The robot stands on one foot at every step, without any balance sensor. One foot design must serve left and right.

- Above it sits a flat ankle mount, 40 mm across the foot and 42 mm along it, with four M2 threads at the corners of a 24 mm square. The square's centre is the datum.
- The ankle's roll axis runs fore and aft, 10 mm inboard of the datum. The other foot's axis is 67 mm away.
- The 2 kg robot must stand while its weight falls up to 18 mm inboard or 35 mm outboard of that axis, and up to 50 mm ahead of or behind the datum.
- A stalled ankle presses the toe edge down with about 30 N.
- Nothing may stand proud of the sole; it slides on classroom floors.

We need 600 a year.

A plate of 68 × 124 mm gives the footing. Its flat part reaches 21 mm inboard and 41 mm outboard of the ankle axis. The toe lies 60 mm ahead of the datum and the heel 64 mm behind. It is symmetrical left to right, so one shape fits both legs.

I take 1.5 mm aluminium 5052-H32, laser-cut, with both long edges bent up to 7 mm. At the mount's edge the toe load gives 30 N × 39 mm = 1.2 N m. The rims make the section some ten times as stiff as the flat plate, and the stress is about 30 MPa. They also turn a rounded edge to the floor.

The corners are clipped, and the rims end where the clipping starts, so each bend is one straight line.

Four 90° countersinks, 4.5 mm across, take the screw heads just under the sole.

The model, in CadQuery:

```python
"""Foot. The origin is the middle of the plate, on the sole's underside; the toe points to -Y, and the datum, the middle of the four screws, lies at y = -2."""

from math import cos, radians, sin
import cadquery as cq

SHEET = 1.5
BEND = 2 * SHEET
FOOT_WIDTH, FOOT_LENGTH, FOOT_RIM, FOOT_RIM_LENGTH, FOOT_TOE, FOOT_BACK = 68, 124, 7, 103, 45, 2
SOLE_SCREWS = [(x, y) for x in (-12, 12) for y in (-12, 12)]
SOLE_HOLE = 2.4
SOLE_COUNTERSINK = 4.5


def symmetric(half):
    """The corners of a whole outline from those of its right half."""
    return half + [(-x, y) for x, y in reversed(half) if x]


def make_foot():
    half, rim = FOOT_WIDTH / 2, FOOT_RIM_LENGTH / 2
    plate = (
        cq.Workplane("XY")
        .polyline(symmetric([(FOOT_TOE / 2, -FOOT_LENGTH / 2), (half - BEND, -rim), (half - BEND, rim), (FOOT_TOE / 2, FOOT_LENGTH / 2)]))
        .close()
        .extrude(SHEET)
        .edges("|Z and (<Y or >Y)")
        .fillet(2)
    )
    # bend and upright rim, drawn in section
    across, up = sin(radians(45)), 1 - cos(radians(45))
    inner = BEND - SHEET
    side = (
        cq.Workplane("XZ")
        .moveTo(half - BEND, 0)
        .threePointArc((half - BEND + BEND * across, BEND * up), (half, BEND))
        .lineTo(half, FOOT_RIM)
        .lineTo(half - SHEET, FOOT_RIM)
        .lineTo(half - SHEET, BEND)
        .threePointArc((half - BEND + inner * across, SHEET + inner * up), (half - BEND, SHEET))
        .close()
        .extrude(rim, both=True)
        .edges("|X and >Z")
        .fillet(2.5)
    )
    return (
        plate.union(side)
        .union(side.mirror("YZ"))
        .faces("<Z")
        .workplane(origin=(0, -FOOT_BACK, 0))
        .pushPoints(SOLE_SCREWS)
        .cskHole(SOLE_HOLE, SOLE_COUNTERSINK, 90)
    )


result = make_foot()
```
